An axial fan blows 3.6 m³/s out of a round duct into a gap where the air turns outward. Somebody can put a hand into that gap, so the duct's mouth needs a finger guard, and the same part must carry the duct.

All sizes are from the fan's axis. The duct is 580 mm inside with a 1 mm steel wall, and is welded to the rear of your part. Six M8 bolts, evenly spaced on a 710 mm circle, clamp your part against spacers 16 mm in diameter. In the middle a fixed cone, 236 mm across at its end, stops 2 mm in front and shuts the way in there. The fan's shaft and its bearing bracket pass through the middle of cone and guard, and need 190 mm across. The blades run 40 mm behind. For slots up to 8 mm wide, ISO 13857 asks for 20 mm. The air pushes on the guard with about 30 N. Dust, spray mist; 150 a year.

Flange and guard can be one flat piece, which saves fitting a separate grille. I laser-cut it from 4 mm S235 and weld the duct behind it. Its front lies on the spacers, so the duct begins 4 mm behind them. Both are then painted against the spray mist.

Outside the duct it is a plain ring up to 760 mm in diameter, with six 9 mm holes for the bolts. Inside, sixteen concentric bars, each 3 mm wide, leave slots of 8 mm. With the blades 40 mm away, that is twice the distance asked for. The last bar is 234 mm across, so it ends behind the cone's rim and leaves no way round it.

Twelve spokes, 8 mm wide, carry the bars. About 68 % of the grid stays open, and the air passes at some 24 m/s. Taken by the spokes alone, 30 N gives about 9 MPa at their roots. 2 mm DC01 with 4 mm spokes would hold against the air too, but not against a hand. If one presses on the last bar with 50 N, such spokes alone get about 270 MPa even when all twelve share it, and DC01 can yield at 140 MPa. The bar then gives way by some 13 mm and opens a way round the cone. In 4 mm S235 with 8 mm spokes, the same push gives about 34 MPa and moves the bar less than 1 mm. If only three spokes take it, they get about 136 MPa, well under the 235 MPa at which S235 yields, and the bar moves 3.3 mm. With the 2 mm that are there anyway, the way round the cone is then 5.3 mm, still narrower than a slot. The price is weight: 8.2 kg, about twice that of the thinner plate. It would still bend under somebody's weight, so a push test is needed.

The part in build123d (millimetres):

```python
"""Outlet ring."""

import math
from build123d import *

PLATE = 4  # S235, against a hand that presses on the last bar
CLEAR = {4: 4.5, 6: 6.6, 8: 9, 10: 11, 16: 16.25}  # bolt holes
BACK_D = 760
SPACER_R = 355
SPACERS = 6
DUCT_D = 580
OUTLET_BARS, OUTLET_BAR, OUTLET_SPOKES = 16, 3, 12
OUTLET_SPOKE_W = 8
GUARD_SLOT = 8  # ISO 13857 asks 20 behind it, and the blades keep 40
Y = Vector(0, 1, 0)
ON_BASE = (Align.CENTER, Align.CENTER, Align.MIN)


def polar(radius, angle):
    return radius * math.cos(math.radians(angle)), radius * math.sin(math.radians(angle))


def circle_of(radius, count, start=0):
    return [polar(radius, start + k * 360 / count) for k in range(count)]


def point(axis, along, spot):
    """A point on a line along the axis; spot gives its two other coordinates."""
    others = iter(spot)
    return Vector(*(along if share else next(others) for share in axis))


def seat(at, way):
    return Location(Plane(origin=at, z_dir=way))


def barrel(axis, d, span, *spots, mode=Mode.ADD):
    """Cylinders along an axis."""
    with Locations(*[seat(point(axis, min(span), spot), axis) for spot in spots or [(0, 0)]]):
        Cylinder(d / 2, max(span) - min(span), align=ON_BASE, mode=mode)


def holes(axis, d, span, *spots):
    barrel(axis, d, span, *spots, mode=Mode.SUBTRACT)


def ring(outside, inside=0, plane=Plane.XY):
    with BuildSketch(plane) as sketch:
        Circle(outside / 2)
        if inside:
            Circle(inside / 2, mode=Mode.SUBTRACT)
    return sketch.sketch


pitch = OUTLET_BAR + GUARD_SLOT
with BuildPart() as plate:
    with BuildSketch(Plane.XZ):
        add(ring(BACK_D, DUCT_D))
        for k in range(1, OUTLET_BARS + 1):
            add(ring(DUCT_D - 2 * (k * pitch - OUTLET_BAR), DUCT_D - 2 * k * pitch))
        with PolarLocations((DUCT_D - OUTLET_BARS * pitch + OUTLET_BAR) / 2, OUTLET_SPOKES):
            Rectangle(OUTLET_BARS * pitch, OUTLET_SPOKE_W)
    extrude(amount=PLATE, dir=Y)
    holes(Y, CLEAR[8], (0, PLATE), *circle_of(SPACER_R, SPACERS))

result = plate.part
```
